A lifting arm's forearm swings level about this vertical spindle, which hangs from the forearm into a fixed housing. Heights are from the housing's mouth. The forearm's face is 35 mm above it, with eight M12 threads on a 120 mm circle, 15° and 40° either side of the centre line at front and rear; a ring round them leaves 152 mm clear. Below the mouth, a seal runs on 85 mm diameter over the first 12 mm, two taper roller bearings of 70 x 110 x 25 have their outer faces at 14 and 156 mm, a 16 mm sleeve follows, and an M70 x 2 locknut 18 mm wide starts at 172 mm. One 6 mm and four 4 mm air tubes pass up the middle. The moment is 3.8 kN m; make 150 a year.

The moment is greatest at the upper bearing, where the spindle is 70 mm across. With a 36 mm bore for the tubes, 3.8 kN m gives about 121 MPa there, which suits plain C45 without heat treatment.

The head is 148 mm across, 2 mm clear of the ring all round, and 23 mm thick. An undercut with a 3 mm radius relieves the corner beneath it. It leaves 79 mm of diameter and 82 MPa in the hub.

The part is turned from both ends and ground. The upper bearing seat is 70.03 mm, a press fit against the shoulder of the 85 mm hub. Below it the diameter drops to 69.97 mm, so the lower cone slides and the locknut can set the bearings. A relief groove ends the thread. The eight bolt holes are 13.5 mm and follow the forearm's two groups.

CAD program (build123d, mm):

```python
"""Elbow spindle."""

from collections import namedtuple
from math import cos, radians, sin
from build123d import *

LEAD = 0.5
PRESS = 0.03
CLEAR = {3: 3.4, 4: 4.5, 5: 5.5, 6: 6.6, 8: 9, 10: 11, 12: 13.5, 16: 17.5, 20: 22}
Joint = namedtuple("Joint", "bore outer width seal_d seal_w span length nut_d nut_w pitch way body_d disc_d disc_bore disc_pcd")
ELBOW_JOINT = Joint(70, 110, 25, 85, 12, 156, 170, 92, 18, 2, 36, 130, 340, 152, 176)
SEAL_GAP = 2
SLEEVE_OVER = 4
SPINDLE_OVER = 3
RELIEF_W = 5
RELIEF_DEPTH = 1.5
SPINDLE_HEAD_D = 148
SPINDLE_PCD = 120
ELBOW_BOLT_ANGLES = (-40, -15, 15, 40)  # from the forearm's line, front and rear, so between its side seams; 9.8 kN on the worst bolt
ELBOW_HEAD_T = 23
ROOT_RADIUS = 3
ROOT_RAMP = 9
RISE = 200
BOX_W = 110
SEAT_T = 24
SEAT_Z = RISE - BOX_W / 2 - SEAT_T
HOUSING_TOP = 86
ELBOW_HEAD_Z = SEAT_Z - HOUSING_TOP - ELBOW_HEAD_T
SIDES = (1, -1)


def polar(r, angle):
    return (r * cos(radians(angle)), r * sin(radians(angle)))


def front_and_rear(pcd, angles):
    return [polar(pcd / 2, end + angle) for end in (0, 180) for angle in angles]


def corners(w, h=None):
    return [(sx * w / 2, sy * (h or w) / 2) for sx in SIDES for sy in SIDES]


def patch(x0, x1, y0, y1, r=0, mode=Mode.ADD):
    """A rectangle between limits, in the open sketch."""
    with Locations(((x0 + x1) / 2, (y0 + y1) / 2)):
        if r:
            RectangleRounded(abs(x1 - x0), abs(y1 - y0), r, mode=mode)
        else:
            Rectangle(abs(x1 - x0), abs(y1 - y0), mode=mode)


def outline(*points, mode=Mode.ADD):
    """A polygon in the open sketch, whichever way round its corners are given."""
    area = sum(a[0] * b[1] - a[1] * b[0] for a, b in zip(points, points[1:] + points[:1]))
    Polygon(*(points if area > 0 else points[::-1]), align=None, mode=mode)


def spun(*points, mode=Mode.ADD):
    """An outline of (radius, z) points, revolved about z."""
    with BuildSketch(Plane.XZ) as half:
        outline(*points)
    revolve(half.sketch, Axis.Z, mode=mode)


def stepped(outside, inside=(), lead=LEAD):
    """A turned body from steps (diameter, from z, to z), with a lead-in on every outer corner."""
    with BuildSketch(Plane.XZ) as half:
        for mode, steps in ((Mode.ADD, outside), (Mode.SUBTRACT, inside)):
            for d, z0, z1 in steps:
                patch(0, d / 2, z0, z1, mode=mode)
        if lead:
            face = half.sketch_local.face()
            chamfer([v for v in half.vertices() if v.X > lead and sum(face.is_inside((v.X + x, v.Y + y)) for x, y in corners(0.02)) == 1], lead)
    revolve(half.sketch, Axis.Z)


def groove(d, z0, z1, to_d):
    spun((d / 2, z0), (to_d / 2, z0), (to_d / 2, z1), (d / 2, z1), mode=Mode.SUBTRACT)


def holes(d, *places):
    with Locations(*places):
        Hole(d / 2)


def shoulder_z(joint):
    return -joint.seal_w - SEAL_GAP


def nut_z(joint):
    return -joint.span - joint.seal_w - SLEEVE_OVER


def tip_z(joint):
    return nut_z(joint) - joint.nut_w - SPINDLE_OVER


def threaded_tip(joint):
    """The thread for a spindle's locknut, its relief, and the sliding seat of the cone that the nut sets."""
    groove(joint.bore - PRESS, nut_z(joint) + 2, shoulder_z(joint) - joint.width, joint.seal_d)
    groove(joint.bore, tip_z(joint), nut_z(joint) + 2, joint.seal_d)
    groove(joint.bore - 2 * RELIEF_DEPTH, nut_z(joint) + 2, nut_z(joint) + 2 + RELIEF_W, joint.seal_d)


def root_relief(joint, z):
    """An undercut that gives room for a radius where a spindle's hub meets the underside of its head."""
    hub, r = joint.seal_d / 2, ROOT_RADIUS
    with BuildSketch(Plane.XZ) as half:
        with BuildLine():
            Polyline((hub, z), (hub, z - r - ROOT_RAMP), (hub - r, z - r))
            CenterArc((hub, z - r), r, 90, 90)
        make_face()
    revolve(half.sketch, Axis.Z, mode=Mode.SUBTRACT)


ELBOW_HOLES = front_and_rear(SPINDLE_PCD, ELBOW_BOLT_ANGLES)

j, top = ELBOW_JOINT, ELBOW_HEAD_Z + ELBOW_HEAD_T
with BuildPart() as spindle:
    stepped([(j.bore + PRESS, tip_z(j), 0), (j.seal_d, shoulder_z(j), top), (SPINDLE_HEAD_D, ELBOW_HEAD_Z, top)], [(j.way, tip_z(j), top)])
    root_relief(j, ELBOW_HEAD_Z)
    threaded_tip(j)
    holes(CLEAR[12], *ELBOW_HOLES)

result = spindle.part
```
